The tilt cylinder of a rock breaker is pinned between two ears on the hammer's bracket. This boss is for the left ear, and it must also lock the pin. We make 60 machines a year, with one in each.

The ear is 50 mm thick, with a torch-cut hole of 102 mm; its inner face is the datum. The cylinder's eye runs 2 mm inside that face. Outward there is room for 60 mm. The pin is 69.8 mm across and must line up with a boss in the other ear. An M12 bolt with a nut, put straight through boss and pin, is to stop the pin turning and sliding; a socket must fit over both ends of it.

The cylinder pushes 209 kN, half of it on each ear, while the eye swings about the pin. Hammering shakes everything.

This boss does two jobs along its length: it carries the pin inside the ear and locks it outside.

It is turned from S355 hollow bar. The first 50 mm is a 100 mm spigot, 1 mm loose in the cut hole, so a jig can line it up with its partner before welding. The bore is finished after that. The spigot's end is flush and bevelled 5 mm for its weld, clear of the eye. A 110 mm shoulder stops on the ear's outer face.

The collar stands out 45 mm. Its 13.5 mm cross hole lies 22 mm from the end, which leaves 7 mm between the bolt's seat and the ear for the weld. The seats are 32 mm across for a socket, and 2.5 mm deep, just enough to clean up flat on a 110 mm cylinder.

If the eye's bush drags at a friction of 0.15, the pin is twisted with 1.1 kN·m. That puts about 16 kN on each shear plane of the bolt, or 187 MPa.

The model, in CadQuery:

```python
"""Boss 70."""

import cadquery as cq

LEAD_IN = 1.5
WELD_STEP = 5
WELD_BEVEL = 5
COLLAR, CROSS_AT, SPOT_FACE = 45, 22, (32, 2.5)  # a boss stands out so far; its cross bolt from the end; seat across and deep
CLEAR = {6: 6.6, 8: 9, 10: 11, 12: 13.5, 16: 17.5, 20: 22, 24: 25}
EAR_T = 50

# The welded boss of a pin, with a collar for the cross bolt
pin = 70
outside = 110
length = EAR_T + COLLAR
spigot = EAR_T  # from the inner end to the shoulder, which bears on the plate
bolt = 12
edge = 2

inner_r, outer_r = pin / 2, outside / 2
spigot_r = outer_r - WELD_STEP

z, face = length - CROSS_AT, outer_r - SPOT_FACE[1]

# Half section of (radius, z), revolved about z
part = (
    cq.Workplane("XZ")
    .polyline([
        (inner_r + LEAD_IN, 0),
        (spigot_r - WELD_BEVEL, 0),
        (spigot_r, WELD_BEVEL),
        (spigot_r, spigot),
        (outer_r, spigot),
        (outer_r, length - edge),
        (outer_r - edge, length),
        (inner_r + LEAD_IN, length),
        (inner_r, length - LEAD_IN),
        (inner_r, LEAD_IN),
    ])
    .close()
    .revolve(360, (0, 0), (0, 1))
)

# Cross bolt hole and its seats
part = part.cut(
    cq.Workplane("YZ", origin=(0, 0, z)).circle(CLEAR[bolt] / 2).extrude(outside, both=True)
)
for side in (-1, 1):
    part = part.cut(
        cq.Workplane("YZ", origin=(side * face, 0, z))
        .circle(SPOT_FACE[0] / 2)
        .extrude(side * (outside - face))
    )

result = part
```
